An indoor robot looks for stair edges with small distance sensors that peer out through holes in its floor plate. This part holds one sensor at its angle.

Datum: centre of the plate's 16 mm hole, on the plate's top face; x points outward.

- Plate: 5 mm thick, with two M3 threads at x = -22.9, y = ±13.5.
- Sensor: flange 14 × 34 × 2 mm, two holes 27 mm apart across x. Its window barrel, 9.4 mm across, stands 5 mm out of the flange; its body, 18 mm wide, stands 12 mm high on the other side.
- The line of sight leans 35° outward from straight down, and crosses the hole's axis 2.5 mm below the datum.
- Dust from the floor must not enter through the hole.
- The plate screws must be reachable with the sensor fitted.
- Load: the sensor's 5 g.
- 120 a year.

The load is nothing; the angle and the sealed hole are the job. A sloping seat, a slanted bore and a hood in one piece suit powder printing in PA12, with no tooling for 120 a year.

The seat leans 35° and its centre lies 13 mm above the plate, so the tip of the sensor's barrel stays about 6 mm clear of the plate. A 10 mm bore follows the line of sight. Round the 16 mm hole the body forms a hood of 21 mm, which covers its edge by 2.5 mm all round.

Two 2.3 mm pilots, 9 mm deep, take thread-forming screws for the sensor. Behind the seat the body drops to a 4 mm foot with two 3.4 mm holes. They lie outside the sensor's body and behind its flange, so a driver reaches them from above with the sensor in place.

The model, in CadQuery:

```python
"""Sensor wedge. It stands on z = 0, and its sensor looks down and out toward +x.

The origin lies under the middle of the seat; the brief's datum, the centre of the plate's hole, is at x = 10.85.
"""

import math
import cadquery as cq

SIDES = (-1, 1)  # toward -y, toward +y
CLEAR = {3: 3.4, 4: 4.5, 5: 5.5, 6: 6.6, 8: 9}  # clearance hole of a screw
BASE_T = 5
CLIFF_TILT = 35
CLIFF_SIZE, CLIFF_SCREWS, CLIFF_WINDOW = (14, 34, 2), 27, 10
WEDGE_H = 13
WEDGE_FOOT = 4
WEDGE_TAIL = -17
WEDGE_SCREW_X = -12
WEDGE_HOOD = 21


def sin(degrees):
    return math.sin(math.radians(degrees))


def cos(degrees):
    return math.cos(math.radians(degrees))


def polar(r, degrees):
    return r * cos(degrees), r * sin(degrees)


WEDGE_SEAT = cq.Plane(
    origin=(0, 0, WEDGE_H),
    xDir=(cos(CLIFF_TILT), 0, sin(CLIFF_TILT)),
    normal=(-sin(CLIFF_TILT), 0, cos(CLIFF_TILT)),
)
WEDGE_WINDOW_X = (WEDGE_H + BASE_T / 2) * sin(CLIFF_TILT) / cos(CLIFF_TILT)
CLIFF_HOLES, WEDGE_HOLES = ([(x, s * CLIFF_SCREWS / 2) for s in SIDES] for x in (0, WEDGE_SCREW_X))

(run, rise), nose = polar(CLIFF_SIZE[0] / 2, CLIFF_TILT), WEDGE_WINDOW_X + WEDGE_HOOD / 2

hood = cq.Workplane("XY").center(WEDGE_WINDOW_X, 0).circle(WEDGE_HOOD / 2).extrude(WEDGE_H + rise)
screws = cq.Workplane("XY").pushPoints(WEDGE_HOLES).circle(CLEAR[3] / 2).extrude(WEDGE_H + rise)
profile = (
    cq.Workplane("XZ")
    .polyline([
        (WEDGE_TAIL, 0),
        (nose + 1, 0),
        (nose + 1, WEDGE_FOOT),
        (run, WEDGE_H + rise),
        (-run, WEDGE_H - rise),
        (-run, WEDGE_FOOT),
        (WEDGE_TAIL, WEDGE_FOOT),
    ])
    .close()
    .extrude(CLIFF_SIZE[1], both=True)
)
seat = cq.Workplane(WEDGE_SEAT).workplane(offset=1)
window = seat.circle(CLIFF_WINDOW / 2).extrude(-(2 * WEDGE_H + 1))
pilots = seat.pushPoints(CLIFF_HOLES).circle(2.3 / 2).extrude(-10)

wedge = (
    cq.Workplane("XY")
    .center((WEDGE_TAIL + WEDGE_WINDOW_X) / 2, 0)
    .rect(WEDGE_WINDOW_X - WEDGE_TAIL, CLIFF_SIZE[1] + 2)
    .extrude(WEDGE_H + rise)
    .edges("|Z")
    .fillet(3)
    .union(hood)
    .cut(screws)
    .intersect(profile)
    .cut(window)
    .cut(pilots)
)

result = wedge
```
